- **Job:** side plate of a one-pitch offset link for size 50 roller chain. It passes half the pull from a bushing to a removable pin and keeps that pin from turning more than 2.5° each way.
- **Datum:** bushing axis x = 0; plate's inner face there z = 0; z outward, x toward the pin.
- **Bushing:** 7.03 mm across, held tight, ends at z = 2.125.
- **Pin:** 5.06 mm across, with a flat 1.9 mm from its axis, facing the bushing. Under pull its outer side must bear at x = 18.375, level with the opposite plate.
- **Cotter:** its hole through the pin starts at z = 4.55.
- **Next outer link's plate:** above z = 2.18, radius 6.6 about the bushing axis.
- **Next inner link:** below z = 2.155, radius 7.62 about x = 15.825.
- **Load:** 1.75 kN, zero to peak.
- **Surroundings:** oil, humid air, -5 to 80 °C.
- **Quantity:** 200,000 a year.

The bushing end at z = 2.125 caps the thickness, so I take 2 mm C45 strip, stamped and cranked 2.25 mm. That clears the next inner link by 0.095 mm. The strip is hardened to about 44 HRC and peened, because the offset bends it with 1,750 N × 2.25 mm = 3.9 N m.

The two neighbours leave only 1.6 mm between them on the centre line. A plain 38° ramp needs 5.6 mm, so both its faces are coined with arcs, down to 1.24 mm in the middle. The outer crease, bent hardest, has a root of R1.5.

The bushing hole is 7.00 mm, 0.03 mm tight. The pin hole is a D, 5.16 mm wide, with its round side at x = 18.375 and 0.06 mm of play at the flat. The pin can then turn about 2°.

Ends of R7.3 and R6.3 give nearly equal net sections at the two holes, about 14.3 and 14.8 mm². Nickel plating keeps rust off. At 44 HRC, hydrogen from the plating can crack the plate, so it is baked at about 200 °C straight afterwards.

CAD program (CadQuery, mm):

```python
"""Cotter plate."""

import math
import cadquery as cq

PITCH = 15.875
INNER_WIDTH = 9.53  # over the sprocket's tooth, 9.40 at least
PIN_D = 5.06  # 5.08 at most when plated
BORE = 5.18  # 5.12 at least once the bushing is plated and pressed in
CHAIN_PIN_D = 5.08
OUTER_LINK = 13.89  # least width inside the next outer link
INNER_LINK = 13.84  # greatest width over the next inner link
OUTER_ROOM = 6.6  # from the bushing's axis, for the end of the next outer plate
INNER_ROOM = 7.62  # from the pin's axis, for the end of the next inner plate
PIN_X = PITCH - (BORE - CHAIN_PIN_D) / 2  # the pull takes up the next pin's play and brings the link to pitch
PLATE_T = 2
CRANK = 2.25
BUSH_END_R = 7.3
PIN_END_R = 6.3
BUSH_HOLE = 7
PIN_HOLE = 5.1  # the round hole in the opposite plate, a close slip fit
KEY_HOLE = 5.16  # the D is wider sideways, for the twist between the two pressed plates
KEY_PLAY = 0.06  # across the flat, which keeps the pin from turning
EDGE_R = 0.3
SEAT_EDGE_R = 0.1
HOLE_EDGE_R = 0.2  # leads the pin in
RAMP_X = 4.7  # where the first bend begins
RAMP_ANGLE = 38
BEND_R = 3  # the bends lie across the strip's grain
RELIEF_R = 16  # arcs coined into the ramp
RELIEF_SLOPE = 65
RELIEF_WALL_R = 0.5
RELIEF_ROOT_R = 1.5  # the outer crease, where the pull bends the plate hardest
RELIEF_ROOT_ANGLE = 35
NOTCH_R = 0.4  # where the die's cuts meet
NOTCH_DEPTH = 0.2
BUSH_NOTCH_ANGLE = 89
PIN_NOTCH_ANGLE = 55
NARROW_WIDTH = INNER_WIDTH + 2 * PLATE_T
FLAT_X = 1.9  # from the axis, on the unloaded side
SLOPE = math.radians(RAMP_ANGLE)
RAMP_STRAIGHT = (CRANK - (2 * BEND_R + PLATE_T) * (1 - math.cos(SLOPE))) / math.sin(SLOPE)


def plate_outline(span=PIN_X):
    """Two round ends, span apart, tapering flanks and four notches."""
    flank = math.acos((BUSH_END_R - PIN_END_R) / span)
    c, s = math.cos(flank), math.sin(flank)
    base = cq.Workplane("XY", origin=(0, 0, -PITCH))
    outline = (
        base.moveTo(BUSH_END_R * c, BUSH_END_R * s)
        .threePointArc((-BUSH_END_R, 0), (BUSH_END_R * c, -BUSH_END_R * s))
        .lineTo(span + PIN_END_R * c, -PIN_END_R * s)
        .threePointArc((span + PIN_END_R, 0), (span + PIN_END_R * c, PIN_END_R * s))
        .close()
        .extrude(2 * PITCH)
    )
    notches = []
    for x, r, angle in ((0, BUSH_END_R, BUSH_NOTCH_ANGLE), (span, PIN_END_R, PIN_NOTCH_ANGLE)):
        for a in (math.radians(-angle), math.radians(angle)):
            d = r + NOTCH_R - NOTCH_DEPTH
            notches.append((x + d * math.cos(a), d * math.sin(a)))
    outline = outline.cut(base.pushPoints(notches).circle(NOTCH_R).extrude(2 * PITCH))
    # all corners but the two where the flanks run into the pin's end
    return (
        outline.edges("|Z")
        .filter(lambda e: not span < e.Center().x < span + 1)
        .fillet(NOTCH_R)
    )


def pin_hole():
    """A D on the cotter's side; it takes the pull at the same length as the round hole in the opposite plate."""
    seat = PIN_X + PIN_HOLE / 2
    r = KEY_HOLE / 2
    flat = seat - PIN_D / 2 - FLAT_X - KEY_PLAY
    half = math.sqrt(r**2 - (seat - r - flat) ** 2)
    return (
        cq.Workplane("XY", origin=(0, 0, -PITCH))
        .moveTo(flat, -half)
        .threePointArc((seat, 0), (flat, half))
        .close()
        .extrude(2 * PITCH)
    )


def cranked_strip():
    """Two flat lands and the ramp between them."""
    c, s = math.cos(SLOPE), math.sin(SLOPE)
    outer_r = BEND_R + PLATE_T
    knee_x = RAMP_X + (2 * BEND_R + PLATE_T) * s + RAMP_STRAIGHT * c
    knee_z = CRANK - BEND_R
    return (
        cq.Workplane("XZ", origin=(0, PITCH, 0))
        .moveTo(-PITCH, 0)
        .lineTo(RAMP_X, 0)
        .tangentArcPoint((RAMP_X + outer_r * s, outer_r * (1 - c)), relative=False)
        .lineTo(knee_x - BEND_R * s, knee_z + BEND_R * c)
        .tangentArcPoint((knee_x, CRANK), relative=False)
        .lineTo(knee_x + PITCH, CRANK)
        .lineTo(knee_x + PITCH, CRANK + PLATE_T)
        .lineTo(knee_x, CRANK + PLATE_T)
        .tangentArcPoint((knee_x - outer_r * s, knee_z + outer_r * c), relative=False)
        .lineTo(RAMP_X + BEND_R * s, outer_r - BEND_R * c)
        .tangentArcPoint((RAMP_X, PLATE_T), relative=False)
        .lineTo(-PITCH, PLATE_T)
        .close()
        .extrude(2 * PITCH)
    )


def relief(root_r, room, gap):
    """Room in which a plate swings about the origin, gap above the land: an arc with a rounded root and a steep wall."""
    root = math.radians(RELIEF_ROOT_ANGLE)
    slope = math.radians(RELIEF_SLOPE)
    disc = (
        cq.Workplane("YZ")
        .lineTo(RELIEF_R, 0)
        .tangentArcPoint((root_r * math.sin(root), root_r * (1 - math.cos(root))))
        .tangentArcPoint(
            (
                RELIEF_WALL_R * (math.sin(slope) - math.sin(root)),
                RELIEF_WALL_R * (math.cos(root) - math.cos(slope)),
            )
        )
        .polarLine(CRANK, RELIEF_SLOPE)
        .hLineTo(0)
        .close()
        .revolve(360, (0, 0, 0), (0, 1, 0))
    )
    return disc.translate((room - RELIEF_R - math.sqrt(gap * (2 * root_r - gap)), 0, 0))


def reliefs():
    """Coined into both faces of the ramp, no further than the standard asks for the next links."""
    outer = relief(RELIEF_ROOT_R, OUTER_ROOM, (OUTER_LINK - NARROW_WIDTH) / 2)
    inner = relief(RELIEF_WALL_R, INNER_ROOM, CRANK - (INNER_LINK - INNER_WIDTH) / 2)
    return [
        outer.translate((0, 0, PLATE_T)),
        inner.rotate((0, 0, 0), (0, 1, 0), 180).translate((PIN_X, 0, CRANK)),
    ]


# the rim's edges, without the bend lines across the plate
part = plate_outline().intersect(cranked_strip())
part = part.edges("not (|Y or |Z)").fillet(EDGE_R)

bush_hole = cq.Workplane("XY", origin=(0, 0, -PITCH)).circle(BUSH_HOLE / 2).extrude(2 * PITCH)
bush_box = cq.selectors.BoxSelector(
    (-BUSH_HOLE / 2 - 0.5, -BUSH_HOLE / 2 - 0.5, -1),
    (BUSH_HOLE / 2 + 0.5, BUSH_HOLE / 2 + 0.5, PLATE_T + 1),
    boundingbox=True,
)
part = part.cut(bush_hole)
part = part.edges("%CIRCLE").edges(bush_box).fillet(SEAT_EDGE_R)

pin_box = cq.selectors.BoxSelector(
    (PIN_X - 3, -3, CRANK - 1),
    (PIN_X + 3, 3, CRANK + PLATE_T + 1),
    boundingbox=True,
)
part = part.cut(pin_hole())
part = part.edges("not |Z").edges(pin_box).fillet(HOLE_EDGE_R)

for room in reliefs():
    part = part.cut(room)

result = part
```
